This is the backbone of a 108 g folding quadcopter, 100,000 a year; z is measured from the floor, x from the centre line and y rearward. A 30 × 54 mm circuit board lies at z 32 with holes at x ±12.2, y -11.7 and 36.7, a top shell closes the part at z 41.3 and a belly cover at z 15, and a battery pack 28.6 mm wide slides in from the tail between z 15.15 and 27.1. The front arms have 10 mm barrels with two notches up to 1 mm deep and 6.12 mm bores, undersides at z 33.8, x ±22.5, y -29.5, and must hold at both ends of a 109° swing with 5 N sideways on the pivot; the rear arms' 6.4 mm trunnions rise 5 mm from z 14.7 at x ±22.5, y 45, and nose and camera bracket have screws at x ±5.2, z 47.8 and x ±7, z 31.5 on the front wall, y -39.2. The tail wall takes a lens 14 mm wide and 7 mm high just under the rim, the rim an infrared emitter 3.4 mm across on each side at y -4.7, and the deck two battery contacts 3.6 mm wide, screwed down at x ±5, y -16.

The board and the pack want room on opposite sides, so one 1 mm deck at z 27.3 carries a tub above and a bay below. Injection-moulded ABS suits it: both sides draw straight off the deck, and a single slide forms the four screw holes in the front wall.

Each front hinge is a ribbed shelf with a 6 mm pin, cored out to a wall of about 1.1 mm so that it doesn't sink. Two wedges stop the arm. Beside them stands a spring tongue 14 mm long, 2.2 mm thick at the root and 1.3 at the tip, whose rounded nose drops into the barrel's notches. A window under it lets the mould form its underside.

Sockets on posts take the rear trunnions with 0.12 mm of play. Under the deck, guides leave the pack about 0.2 mm a side, and the front pair is ramped at the back to lead it in. Lugs on the front wall take the nose's screws above the rim.

CAD program (CadQuery, mm):

```python
"""Lower shell."""

import math
import cadquery as cq

WALL = 1.0
STOUT_WALL = 1.1
DRAFT = math.tan(math.radians(0.6))
SHUT_DRAFT = math.tan(math.radians(3.2))  # of notches and windows, beside which the halves of a mould shut on each other
CORNER_R = 0.5  # in the corners between walls
SIDES = (1, -1)
BELLY_SPLIT = 15.0
DECK_Z = 27.3
TOP_SPLIT = 41.3
DECK_TOP = DECK_Z + WALL
FRONT_Y, TAIL_Y, BAY_END = -39.2, 55.0, 56.0
WAIST, KEEL = 19.8, 17.2  # half widths above and below the deck
TAIL_PLAN = [(WAIST, 42, 8), (16, 52.3, 4), (11, TAIL_Y, 4)]
TUB_PLAN = [(WAIST, FRONT_Y, 1.5), *TAIL_PLAN]
BAY_FRONT = [(KEEL, FRONT_Y, 2), (KEEL, -34.2, 1.5), (14.85, -31.85, 1), (14.85, -14.6, 1), (KEEL, -12.25, 1.5)]  # recessed under the front detents
BAY_PLAN = [*BAY_FRONT, (KEEL, 32, 3), (27.8, 39, 4), (27.8, 49.5, 4), (22.5, BAY_END, 3)]
DECK_PLAN = [(WAIST, FRONT_Y, 1.5), (WAIST, 33.7, 3), *BAY_PLAN[-3:]]
TOP_SCREWS = [(13.3, -35.5), (10, 45)]
BELLY_SCREWS = [(9.6, -31.3), (18.1, 52.4)]
GUIDE_Y = (-2, 26)
GUIDE_H = 2.8
GUIDE_PLAY = 0.15
DECK_WINDOWS = [(-8, 8, -12.6, -9.3), (-7.2, 7.2, -32.5, -21.6), (-13.5, 13.5, -7, 11.5), (-13.5, 13.5, 14.5, 33), (-6, 6, 36, 50), (9.2, 12.8, -27, -14.6), (-12.8, -9.2, -27, -14.6), (15.6, 17.8, 39.2, 42.6), (-17.8, -15.6, 39.2, 42.6)]
BOSS, COLUMN, WELL = 3.6, 6.0, 4.1
PILOT, CLEAR = 1.35, 1.9  # for the 1.7 screws
SMALL_BOSS = 3.2
SMALL_PILOT = 1.1
PILOT_GRIP = 4.0  # no screw goes deeper into its boss
FLANK_EYE_Y = -4.7
SLEEVE_D = 3.4
TAIL_LENS = (14.0, 7.0)
NOSE_SCREW = (5.2, 47.8)
NOSE_LUG = 1.2
PIVOT_X = 22.5
ARMS = {
    "front": dict(y=-29.5, z=30.4, way=1, swing=109),
    "rear": dict(y=45.0, z=4.1, way=-1, swing=103),
}
ROOT_ANGLE = 38
BEAM_HALF = 4.8
ROOT_Z = 3.4
ROOT_TOP = 10.6
BARREL_R = 5.0
PIN_D = 6.0
PIN_H = 2.6
TRUNNION_D = 6.4
HINGE_PLAY = 0.12
HINGE_LIFT = 0.2
DETENT_R = 0.6
DETENT_DEPTH = 1.0
TONGUE_L, TONGUE_TIP, TONGUE_ROOT = 14.0, (-5.2, -6.5), (-4.9, -7.1)  # its two faces at each end
NOSE_AT, STOP_REACH = BARREL_R - DETENT_DEPTH + DETENT_R, 8.0  # from the pivot to the middle of the detent's nose and to the stops' ends
SHELF_PLAN = [(-10, -3.6, 0.5), (11, -3.6, 0.5), (8.5, 4.0, 4), (-10, 4.4, 4.5)]
SHELF_CELL, SHELF_Z = [(2, -2.2, 0.4), (6, -2.2, 0.6), (8.8, -0.6, 1), (7.2, 3.0, 2.2), (2, 3.0, 0.4)], 0.4
TILT_Z = 19.8
BRACKET_SCREW = (7.0, 11.7)
PACK_HALF = 14.3
PACK_Y = (-9.0, 62.0)
CONTACT_X = 5.0
CONTACT_W = 3.6
CONTACT_SCREW_Y = -16.0
BOARD_Z = 32.0
BOARD_SCREWS = [(12.2, -11.7), (12.2, 36.7)]


def both(points):
    return [(s * x, *rest) for x, *rest in points for s in SIDES]


def symmetric(half):
    """A closed plan from its half on the +x side, listed from front to back."""
    return [*half, *[(-x, *rest) for x, *rest in reversed(half)]]


def outline(points, z=0.0, inset=0.0):
    """A closed wire through corners (x, y, radius), listed anticlockwise and moved inward by inset."""
    spots, corners = [cq.Vector(p[0], p[1], 0) for p in points], []
    for k, spot in enumerate(spots):
        a, b = (spot - spots[k - 1]).normalized(), (spots[(k + 1) % len(spots)] - spot).normalized()
        turn = math.atan2(a.cross(b).z, a.dot(b))
        inward = cq.Vector(-a.y - b.y, a.x + b.x, 0).normalized()
        spot = spot + inward * (inset / math.cos(turn / 2))
        if len(points[k]) > 2:
            r = max(points[k][2] - math.copysign(1, turn) * inset, CORNER_R + 0.1 if inset > 0.8 else 0.25)
            reach, bulge = r * math.tan(abs(turn) / 2), math.copysign(r / math.cos(turn / 2) - r, turn)
            corners.append((spot - a * reach, spot + inward * bulge, spot + b * reach))
        else:
            corners.append((spot,))
    start = corners[0][-1]
    path = cq.Workplane("XY", origin=(0, 0, z)).moveTo(start.x, start.y)
    for corner in corners[1:] + corners[:1]:
        path = path.lineTo(corner[0].x, corner[0].y)
        if len(corner) == 3:
            path = path.threePointArc(corner[1], corner[2])
    return path.close().val()


def prism(points, z0, z1, inset=0.0, draft=DRAFT):
    """A plan that has its size at z1 and widens toward its root at z0."""
    return cq.Solid.makeLoft([outline(points, z0, inset - abs(z1 - z0) * draft), outline(points, z1, inset)], True)


def oblong(x0, x1, y0, y1, r=0.0):
    (x0, x1), (y0, y1) = sorted((x0, x1)), sorted((y0, y1))
    return [(x, y, r) if r else (x, y) for x, y in ((x0, y0), (x1, y0), (x1, y1), (x0, y1))]


def block(x0, x1, y0, y1, z0, z1, r=0.0, draft=DRAFT):
    """A rib, pad or pocket: its size at z1, drafted toward its root or mouth at z0."""
    return prism(oblong(x0, x1, y0, y1, r), z0, z1, draft=draft)


def post(x, y, z0, z1, d, draft=DRAFT):
    """A boss or hole: d across at z1, drafted toward its root or mouth at z0."""
    base, way = cq.Vector(x, y, z0), cq.Vector(0, 0, math.copysign(1, z1 - z0))
    height = abs(z1 - z0)
    if draft:
        return cq.Solid.makeCone(d / 2 + height * draft, d / 2, height, base, way)
    return cq.Solid.makeCylinder(d / 2, height, base, way)


def deep_pilot(x, y, mouth, floor, d):
    """A screw's hole that goes on to core out its boss: d across where the screw ends, and drafted from there both ways."""
    return post(x, y, mouth - math.copysign(1, floor - mouth), floor, d - 2 * DRAFT * (abs(floor - mouth) - PILOT_GRIP))


def lead_in(x, y, z, d, way, size=0.3):
    """The chamfer at the mouth of a bore that runs from z in the direction way."""
    return cq.Solid.makeCone(d / 2 + size + 0.1, d / 2 - 0.1, size + 0.2, cq.Vector(x, y, z - way * 0.1), cq.Vector(0, 0, way))


def flipped(shape, hand, about="XZ"):
    return shape if hand > 0 else shape.mirror(about)


def lies_at(edge, z):
    return all(abs(edge.positionAt(t).z - z) < 0.001 for t in (0, 0.5, 1))


def rounded(solid, z, r=CORNER_R):
    """A case, or the room inside one, with its edges at the height z rounded."""
    return solid.fillet(r, [edge for edge in solid.Edges() if lies_at(edge, z)])


def pair(*shapes):
    return [flipped(shape, side, "YZ") for shape in shapes for side in SIDES]


def group(shapes):
    return cq.Workplane("XY").add(list(shapes))


FORWARD = cq.Location(cq.Plane.named("XZ"))  # turns a piece's Z to the craft's nose, and its Y up


def at_pivot(kind, side):
    arm = ARMS[kind]
    return cq.Location(cq.Vector(side * PIVOT_X, arm["y"], arm["z"]), cq.Vector(0, 0, 1), 90 * arm["way"])


def hand_of(kind, side):
    return -side * ARMS[kind]["way"]


def on_hinges(kind, *shapes):
    return [flipped(shape, hand_of(kind, side)).moved(at_pivot(kind, side)) for shape in shapes for side in SIDES]


def turned(x, y, angle):
    c, s = math.cos(math.radians(angle)), math.sin(math.radians(angle))
    return x * c - y * s, x * s + y * c


def hinge_seat(kind):
    """The ribbed shelf under an arm's root, with its pivot pin and the two wedges that stop the arm."""
    top, swing = ROOT_Z - HINGE_LIFT, ARMS[kind]["swing"]
    cells = [prism([(s * x, y, r) for x, y, r in SHELF_CELL[::s]], top + 1, SHELF_Z + WALL) for s in SIDES]
    seat = (
        cq.Workplane(obj=prism(SHELF_PLAN, SHELF_Z, top))
        .cut(group(cells))
        .union(group([block(-8.8, 8.8, -0.1, 0.8, SHELF_Z + 0.5, top - 0.3), post(0, 0, SHELF_Z + 0.5, top, PIN_D + 1)]))
        .union(post(0, 0, top + PIN_H, top, PIN_D, -DRAFT))
        .edges(">Z")
        .chamfer(0.3)
    )
    for angle, side in ((ROOT_ANGLE, -1), (ROOT_ANGLE + swing, 1)):
        face = side * (BEAM_HALF + 0.09)
        inner, outer, back = (turned(reach, face + side * off, angle) for reach, off in ((2.6, 0), (STOP_REACH, 0), (STOP_REACH, 0.7)))
        wedge = [inner, outer, back, (-side * 9.5, -3.3), (-side * 5.2, -3.3)]
        seat = seat.union(prism(wedge[::side], SHELF_Z + 0.3, ROOT_TOP + 0.3))
    return seat.cut(post(0, 0, SHELF_Z - 1, top + PIN_H - 1.3, PIN_D - 2 * STOUT_WALL)).val()


def hinge_tongue():
    """The tapered spring tongue. It just touches the folded groove, so that it doesn't creep in store; the open groove holds it 0.3 mm further back."""
    (tip, tip_back), (root, root_back), nose = TONGUE_TIP, TONGUE_ROOT, DETENT_R - NOSE_AT
    tongue = prism([(-1.4, tip_back), (TONGUE_L + 0.5, root_back), (TONGUE_L + 0.5, root), (-1.4, tip)], ROOT_Z, ROOT_TOP - 0.4)
    detent = block(-DETENT_R, DETENT_R, tip_back + 0.15, nose, ROOT_TOP - 0.4, ROOT_Z, DETENT_R - 0.02, -DRAFT)
    return cq.Workplane(obj=tongue).union(detent).val()


def tongue_root(z0, y0, y1):
    return block(TONGUE_L + 0.2, TONGUE_L + 1.6, y0, y1, z0, ROOT_TOP - 0.2)


def hinge_socket(height):
    """The tube that takes an arm's trunnion from above, and its bore with the slot for the wires. Bore and trunnion have the same draft."""
    z = ROOT_TOP + 0.3
    tube = post(0, 0, z + height, z, TRUNNION_D + 2.4)
    bore = [post(0, 0, z + height + 1, ROOT_TOP, TRUNNION_D + HINGE_PLAY, -DRAFT), lead_in(0, 0, z, TRUNNION_D + HINGE_PLAY, 1), block(-1.2, 1.2, -5, 0, z - 1, z + height + 1)]
    return cq.Workplane(obj=tube).cut(group(bore)).val()


def flank_eyes():
    return pair(cq.Solid.makeCylinder(SLEEVE_D / 2 + 0.04, 8, cq.Vector(14, FLANK_EYE_Y, TOP_SPLIT), cq.Vector(1, 0, 0)))


def front_screws():
    """(x, z) of the screws that run lengthwise through the front wall: the nose's, then the camera bracket's."""
    return both([NOSE_SCREW]), both([(BRACKET_SCREW[0], TILT_Z + BRACKET_SCREW[1])])


def front_holes():
    nose, bracket = front_screws()
    holes = [post(x, z, -FRONT_Y + 12, -FRONT_Y - 2, CLEAR) for x, z in nose] + [post(x, z, -FRONT_Y + 12, -FRONT_Y - 4.6, PILOT) for x, z in bracket]
    return [hole.moved(FORWARD) for hole in holes]


def tongue_window(z0, z1):
    """The opening under a detent's tongue, through which its underside is moulded. Its free sides lean; the others lie against shelf and root."""

    def plan(lean, draft):
        return oblong(-1.55 - lean, TONGUE_L + 0.3 + draft, TONGUE_ROOT[1] - 0.1 - lean, SHELF_PLAN[0][1] + 0.02 + draft)

    return cq.Solid.makeLoft([outline(plan((ROOT_Z - z) * SHUT_DRAFT, (ROOT_Z - z) * DRAFT), z) for z in (z0, z1)], True)


def screw_wells(places, mouth, top):
    """Wells that take a screw's head from below, and the holes through their seats."""
    return [hole for x, y in both(places) for hole in (post(x, y, mouth, top - WALL, WELL), post(x, y, top - 2, top + 1, CLEAR, 0))]


def nose_lug():
    """A channel on the front wall: the nose's screw bears on its back, and its two flanges taper toward the top."""
    (x, z), foot = NOSE_SCREW, DECK_TOP - WALL / 2
    top, back = z + 2.3, FRONT_Y + NOSE_LUG
    profile = [(FRONT_Y - 1, foot), (FRONT_Y + 4.4, foot), (FRONT_Y + 4.2, TOP_SPLIT), (back + 0.3, top), (FRONT_Y - 1, top)]
    channel = rounded(block(x - 2.3, x + 2.3, back - DRAFT, back + 8, DECK_TOP, top + 1, CORNER_R + 0.35, -DRAFT), DECK_TOP)
    return (
        cq.Workplane("YZ", origin=(-12, 0, 0))
        .polyline(profile)
        .close()
        .extrude(24)
        .intersect(block(x - 3.2, x + 3.2, FRONT_Y + 0.13, FRONT_Y + 6, foot - 1, top))
        .cut(group([channel]))
        .val()
    )


def make_lower_shell():
    lens_w, lens_h = TAIL_LENS[0] / 2, TAIL_LENS[1]
    bracket = front_screws()[1]
    deck, guide = DECK_Z + WALL / 2, PACK_HALF + GUIDE_PLAY
    # tub and battery bay stand on a plate, which is then trimmed to the deck's outline
    shell = (
        cq.Workplane("XY", origin=(0, 0, DECK_Z))
        .box(140, 140, WALL, centered=(True, True, False))
        .union(prism(symmetric(TUB_PLAN), DECK_TOP - 0.2, TOP_SPLIT))
        .union(prism(symmetric(BAY_PLAN), DECK_Z + 0.2, BELLY_SPLIT))
        .edges()
        .filter(lambda edge: edge.Length() < 100 and (lies_at(edge, DECK_Z) or lies_at(edge, DECK_TOP)))
        .fillet(CORNER_R)
        .intersect(prism(symmetric(DECK_PLAN), BELLY_SPLIT - 1, TOP_SPLIT + 1, -0.2, 0))
    )
    rooms = [rounded(prism(symmetric(plan), mouth, z, WALL + 0.08), z) for plan, mouth, z in ((TUB_PLAN, TOP_SPLIT + 1, DECK_TOP), (BAY_PLAN, BELLY_SPLIT - 1, DECK_Z))]
    rooms += [block(-guide, guide, 50, 60, BELLY_SPLIT - 1, DECK_Z)]  # the battery's way in
    rooms += [block(-9, 9, FRONT_Y - 1, FRONT_Y + 1.6, BELLY_SPLIT - 1, deck - 1.5)]  # lets air and the camera's cables in
    rooms += [block(-lens_w - 0.1, lens_w + 0.1, 52, 58, TOP_SPLIT + 1, TOP_SPLIT - lens_h)]  # the tail lens's notch
    rooms += on_hinges("front", block(-4.9, 5.1, -5, 0, 12, ROOT_Z - 0.6))
    shell = shell.cut(group(rooms))
    # front hinges: shelf, and the tongue on its root; rear hinges: the sockets in the posts
    features = on_hinges("front", hinge_seat("front"), hinge_tongue(), tongue_root(-2.5, -7.6, -3))
    features += on_hinges("front", block(-8, 10.8, -3.3, -2.4, SHELF_Z + 0.3, -3))
    features += on_hinges("rear", hinge_socket(deck - BELLY_SPLIT))
    # screw columns, board posts, and the bosses of belly, contacts, nose and camera bracket
    features += [post(x, y, deck, TOP_SPLIT, COLUMN) for x, y in both(TOP_SCREWS)]
    features += [post(x, y, deck, BOARD_Z, BOSS) for x, y in both(BOARD_SCREWS)]
    features += [post(x, y, deck, BELLY_SPLIT, BOSS) for x, y in both(BELLY_SCREWS)]
    x, y = BELLY_SCREWS[1]
    features += pair(block(x - 1.2, x + 1.2, y, BAY_END - 0.5, deck, BELLY_SPLIT + 0.2))  # webs tie the rear bosses to the wall
    features += pair(post(CONTACT_X, CONTACT_SCREW_Y, deck, DECK_Z - 4.2, SMALL_BOSS))
    features += pair(nose_lug())
    features += pair(*[block(CONTACT_X + side * (CONTACT_W / 2 + 0.1), CONTACT_X + side * (CONTACT_W / 2 + 1.1), CONTACT_SCREW_Y - 2.5, CONTACT_SCREW_Y + 2.5, deck, DECK_TOP + 0.7) for side in SIDES])  # keep the contacts from turning
    features += [block(x - 1.7, x + 1.7, FRONT_Y - 0.26, FRONT_Y + 5.6, deck - 0.3, z + 1.7) for x, z in bracket]
    # guides and end stops of the battery, seats of the flank emitters, ribs behind the tail lens
    front, rear = GUIDE_Y
    ramp = [(guide, front), (KEEL - 0.5, front), (KEEL - 0.5, front + 8), (guide, front + 2)]
    rail = [(guide, rear), (KEEL - 0.5, rear), (KEEL - 0.5, 33.5), (guide + 1.05, 34.5), (guide + 1.05, BAY_END - 0.5), (guide, BAY_END - 0.5)]
    features += pair(*[prism(plan, deck, DECK_Z - GUIDE_H, 0.05) for plan in (ramp, rail)])
    features += pair(block(11.5, KEEL - 0.5, PACK_Y[0] - 1.15, PACK_Y[0] - 0.15, deck, BELLY_SPLIT))
    features += pair(block(16.6, WAIST - 0.5, FLANK_EYE_Y - 0.5, FLANK_EYE_Y + 0.5, deck, TOP_SPLIT - 1))
    features += pair(block(lens_w + 0.2, lens_w + 2.4, TAIL_Y - 3.3, TAIL_Y - 2.3, deck, TOP_SPLIT - 2.5), block(lens_w + 1.9, lens_w + 2.9, TAIL_Y - 3.4, TAIL_Y - 0.5, deck, TOP_SPLIT - 2.3))
    shell = shell.union(group(features))
    holes = [*screw_wells(TOP_SCREWS, DECK_Z - 0.2, TOP_SPLIT), *front_holes(), *flank_eyes(), *on_hinges("front", tongue_window(-3.8, ROOT_Z))]
    holes += [post(x, y, BOARD_Z + 1, DECK_Z + 0.9, SMALL_PILOT) for x, y in both(BOARD_SCREWS)]
    holes += [deep_pilot(x, y, BELLY_SPLIT, BELLY_SPLIT + 8, PILOT) for x, y in both(BELLY_SCREWS)]
    holes += pair(post(CONTACT_X, CONTACT_SCREW_Y, DECK_TOP + 1, DECK_TOP - 4.3, SMALL_PILOT))
    holes += [block(*window, DECK_Z - 0.2, DECK_TOP + 0.2, 1, 0) for window in DECK_WINDOWS]
    return shell.cut(group(holes))


result = make_lower_shell()
```
